The control board of a small laser engraver stands upright behind the machine's rear rail, on a flat carrier. This part joins that carrier to the rail.

Heights are from the rail's axis, depths from its rear face:

- Rail: 20 mm square, edges rounded by 1.5 mm, with a slot in the rear face for M5 slot nuts; M5 × 16 screws.
- Carrier: its front face is 11 mm behind the rail. It reaches down past the M5 screws, and two 10.5 mm holes in it, 18 mm apart at height 0, clear their heads. It takes four 2.9 mm self-forming screws from the front, 42.5 mm apart, at heights 18 and 62.5.
- The laser head passes above the rail and comes within 7.5 mm in front of its rear face. Nothing may reach that far.
- A snagged cable can pull the carrier's top forward with 44 N at height 75.
- The carrier must not tilt or turn on the rail.

Build quantity: 100 a year.

The worst load is the 44 N cable pull, which tries to tip the post forward over the rail. I make it a plain block, 34 mm wide and 77 mm high, with a shoulder that sits on top of the rail. The shoulder reaches 6 mm forward, 1.5 mm short of the passing laser, and keeps the post upright.

Two M5 screws, 18 mm apart, hold it to the slot. The pivot is where the rail's flat face ends, 8.5 mm above them, so they share 44 × 66.5 / 8.5 = 344 N.

Below the shoulder the block is 11 mm thick, which sets the carrier's distance. If solid, it would see 2,860 / 686 = 4 MPa there, so PETG with 25% infill is enough.

Four ears, 3 mm thick, stand out at the sides, where a screwdriver reaches their screws from the front. The back and the ears share one plane. That plane goes on the printer's bed, and nothing needs support.

The part in CadQuery (millimetres):

```python
"""Controller post, seen from behind: X is the machine's left, Y is up, Z points away from the rail.
Its back is z = 0; its shoulder sits on the rail. The rail's axis is at y = -28, its rear face at z = -11, and the post's middle at x = 8.5.
RAIL_Z, POST_TOP, EAR_Z and BOARD_Z count from the floor."""

import cadquery as cq

RAIL = 20
M5_CLEAR = 5.5
RAIL_Z = 40
POST_X, POST_W, POST_D, POST_BACK, POST_TOP, POST_SCREWS = -209.5, 34, 17, 11, 107, 18
EAR_T, EAR_W, EAR_SCREWS, EAR_Z = 3, 8.5, 42.5, (58, 102.5)
BOARD_X = -201
BOARD_Z = 68


def behind(x, z):
    return BOARD_X - x, z - BOARD_Z


EARS = [behind(POST_X + s * EAR_SCREWS / 2, z) for z in EAR_Z for s in (-1, 1)]
POST_HOLES = [behind(POST_X + s * POST_SCREWS / 2, RAIL_Z) for s in (-1, 1)]

back_h = POST_TOP - RAIL_Z + RAIL / 2
front_h = POST_TOP - RAIL_Z - RAIL / 2

post = (
    cq.Workplane("XY")
    .pushPoints([behind(POST_X, POST_TOP - back_h / 2)])
    .rect(POST_W, back_h)
    .extrude(-POST_BACK)
    .pushPoints([behind(POST_X, POST_TOP - front_h / 2)])
    .rect(POST_W, front_h)
    .extrude(-POST_D)
    .pushPoints(EARS)
    .rect(EAR_W, EAR_W)
    .extrude(-EAR_T)
    .pushPoints(EARS)
    .hole(2 * 1.6)
    .pushPoints(POST_HOLES)
    .hole(M5_CLEAR)
)

result = post
```
